Design the short axle that carries and turns one drive wheel of an indoor robot. All distances run outward from the inner face of its first bearing. Two 6004 bearings (20 × 42 × 12 mm) sit at 0 and 19 mm, with a spacer ring between them and another up to 38 mm. The wheel's hub has a 20 mm bore, fills 38 to 55 mm and takes a 6 mm key; a cap with one central M5 screw closes it. Torque of up to 17 N m comes from a 34 mm bronze coupling disc whose face lies at −9 mm, with an 8 mm wide tongue, 4 mm high, across it. The housing's bore around the coupling is 36 mm. The wheel carries up to 400 N at 39 mm, and turning adds 240 N sideways at its 75 mm radius. Yearly need: 200.

This is a round part with bearing seats, so it is turned from C45, and the slot and keyseat are milled.

The inner end is a 34 mm head, 1 mm clear of the housing all round. An 8 mm slot, 4 mm deep, takes the disc's tongue, and a 20 mm recess leaves only the outer part of the slot to drive. A 26 mm collar then bears on the first bearing's inner ring alone.

The shaft is 20 mm: k6 under both bearings and slightly smaller beyond, so the wheel slides on. At the outer bearing, 400 N × 14 mm and 240 N × 75 mm add up to 23.6 N m, or 30 MPa.

The axle ends at 54 mm, 1 mm inside the hub's face. The cap therefore clamps hub, spacers and inner rings against the collar, and does not bottom on the shaft. The M5 thread is 14 mm deep.

CAD program (CadQuery, mm):

```python
"""Stub axle. Heights run outward along it, with the first bearing's inner face at 26."""

import cadquery as cq

PITCH = {3: 0.5, 4: 0.7, 5: 0.8, 6: 1.0, 8: 1.25}
WHEEL_BEARING = (20, 42, 12)
AXLE_SHOULDER, SPACER_L, COLLAR_D = 26, 7, 26  # height of the first bearing's inner face, spacer's length, collar's diameter
AXLE_END = 80
COUPLING_D, COUPLING_BORE, COUPLING_T, COUPLING_GAP = 34, 20, 4, 0.5
TONGUE_W = 8
TONGUE_H = 4
COUPLING_HUB = (-4, 12.5)
COUPLING_Z = COUPLING_HUB[1] + COUPLING_GAP
AXLE_FACE = COUPLING_Z + COUPLING_T + COUPLING_GAP
BEARINGS_AT = (AXLE_SHOULDER, AXLE_SHOULDER + WHEEL_BEARING[2] + SPACER_L)
BEARINGS_END = BEARINGS_AT[1] + WHEEL_BEARING[2]
WHEEL_KEY, WHEEL_KEY_AT = (6, 14, 3.5, 2.8), 72  # DIN 6885: width, length, depth in the shaft, depth in the hub
KEY_GRIP = 0.02  # keyseats are P9


def tapped(part, d, depth):
    """Blind threads down from the top face, drilled three pitches deeper."""
    return part.faces(">Z").workplane().cboreHole(d - PITCH[d], d, depth, depth + 3 * PITCH[d])


def keyseat(key, shaft, z):
    """A round-ended seat on the +x side of a shaft."""
    width, length, sunk, _ = key
    return (
        cq.Workplane("YZ", origin=(shaft / 2 - sunk, 0, z))
        .slot2D(length, width - KEY_GRIP, 90)
        .extrude(width)
    )


END_THREAD = 14

d, collar = WHEEL_BEARING[0], AXLE_SHOULDER - 1
axle = (
    cq.Workplane("XY", origin=(0, 0, AXLE_FACE))
    .circle(COUPLING_D / 2).extrude(collar - AXLE_FACE)
    .faces(">Z").workplane().circle(COLLAR_D / 2).extrude(AXLE_SHOULDER - collar)
    .faces(">Z").workplane().circle((d + 0.01) / 2).extrude(BEARINGS_END - AXLE_SHOULDER)  # k6 bearing seats
    .faces(">Z").workplane().circle((d - 0.03) / 2).extrude(AXLE_END - BEARINGS_END)
    .faces("<Z or >Z").edges().chamfer(0.5)
    .faces("<Z").workplane().circle(COUPLING_BORE / 2).cutBlind(-(TONGUE_H + 1))
    .faces("<Z").workplane().rect(COUPLING_D, TONGUE_W).cutBlind(-TONGUE_H)
    .cut(keyseat(WHEEL_KEY, d, WHEEL_KEY_AT))
)
axle = tapped(axle, 5, END_THREAD)

result = axle
```
